Both ends of a 1.6 kg switch, built as a moulded stack, need the same part to close the stack and carry it on a cabinet's back plate, 71.5 mm behind the shaft. The stack's end face lies 63.1 mm from its middle and has a raised lip that leaves 65.6 mm of height and 33.3 mm in front of the shaft; the nuts of two M5 studs, 26 mm above and below the shaft, press on the part, and at one end a 24.2 mm sleeve turns through it while it holds in a hub at least 28 mm across. Two M6 bolts, 50 mm apart and 72.75 mm from the stack's middle, fix it to the back plate, an M6 countersunk screw with an 11.6 mm head must hold an earth lug behind the housing, which ends 36 mm behind the shaft, and a hand load tips the whole switch with 120 N × 181.5 mm = 21.8 Nm; 100,000 a year.

An end plate and a foot at right angles to it make an L, stamped and bent from 2.28 mm S235 in a progressive die and zinc plated. The foot turns outward, where the bolts are.

If one bracket took the whole tipping load, a bolt would see 21.8 Nm / 50 mm = 436 N, 8.5 mm from the middle of the plate's thickness. Beside the earth screw's countersink 20.5 mm of half the width is left, and it sees 436 × 8.5 / (20.5 × 2.28² / 6) = 209 MPa, against a yield of 235 MPa.

The plate fits the lip with 0.3 mm on each side, so the lip keeps it square. Its 24.8 mm hole clears the turning sleeve but still covers the rim of the hub. The studs pass through 5.5 mm slots, one of them open at the edge, and the foot has open 7 mm slots.

The earth screw sits 51 mm behind the shaft, its axis 15 mm behind the housing, which leaves room for lug and nut. Its hole is 8.6 mm, because an 11.6 mm head sunk to a normal M6 hole would need more depth than the sheet has.

CAD program (CadQuery, mm):

```python
"""Bracket. The origin is on the shaft's axis, at the stack's end face; X runs along the stack's height, Y toward the back plate, Z outward."""

import cadquery as cq

RUN = 0.3
DEPTH = 72
END = 63.1
LIP_WALL = 2.7
STUD_AT = 26
BRACKET_T, BRACKET_W, BRACKET_BEND_R, MOUNT_H, OVER_FEET = 2.28, 65, 1.9, 71.5, 157.5
MOUNT_L, MOUNT_W, MOUNT_SLOT = 145.5, 50, 7
SHAFT_HOLE, STUD_SLOT, STUD_SLOT_L = 24.8, 5.5, 3.7
EARTH_AT, EARTH_SINK, EARTH_HOLE = (19, 51), 12, 8.6  # the sunk screw M6 takes an earth lug under its nut

BRACKET_FRONT = -DEPTH / 2 + LIP_WALL + RUN
BEND_H = BRACKET_T + BRACKET_BEND_R  # height of the bend's axis
BEND_Y = MOUNT_H - BEND_H
FOOT_END = OVER_FEET / 2 - END  # height of the folded flange

# Flat plate, up to the bend
base = (
    cq.Workplane("XY", origin=(0, BRACKET_FRONT, 0))
    .box(BRACKET_W, BEND_Y - BRACKET_FRONT, BRACKET_T, centered=(True, False, False))
    .edges("|Z and <Y")
    .fillet(1.5)
    .faces(">Z")
    .workplane(origin=(0, 0, BRACKET_T))
    .hole(SHAFT_HOLE)
    # stud slot open to the +X side
    .pushPoints([(BRACKET_W / 2, 0)])
    .slot2D(BRACKET_W - 2 * STUD_AT + STUD_SLOT, STUD_SLOT)
    .cutThruAll()
    # closed stud slot
    .pushPoints([(STUD_SLOT_L / 2 - STUD_AT, 0)])
    .slot2D(STUD_SLOT_L + STUD_SLOT, STUD_SLOT)
    .cutThruAll()
    .pushPoints([EARTH_AT])
    .cskHole(EARTH_HOLE, EARTH_SINK, 90)
)

# Bend
knee = (
    cq.Workplane("XZ", origin=(0, BEND_Y, 0))
    .center(0, BRACKET_T / 2)
    .rect(BRACKET_W, BRACKET_T)
    .revolve(90, (0, BEND_H - BRACKET_T / 2), (1, BEND_H - BRACKET_T / 2))
)

# Upright flange with the open mounting slots
mount_slots = (
    cq.Workplane("XZ", origin=(0, MOUNT_H, 0))
    .pushPoints([(x, FOOT_END) for x in (MOUNT_W / 2, -MOUNT_W / 2)])
    .slot2D(OVER_FEET - MOUNT_L + MOUNT_SLOT, MOUNT_SLOT, 90)
    .extrude(BRACKET_T)
)
flange = (
    cq.Workplane("XY", origin=(0, MOUNT_H - BRACKET_T, BEND_H))
    .box(BRACKET_W, BRACKET_T, FOOT_END - BEND_H, centered=(True, False, False))
    .edges("|Y and >Z")
    .fillet(3)
    .cut(mount_slots)
)

result = base.union(knee, clean=False).union(flange, clean=False)
```
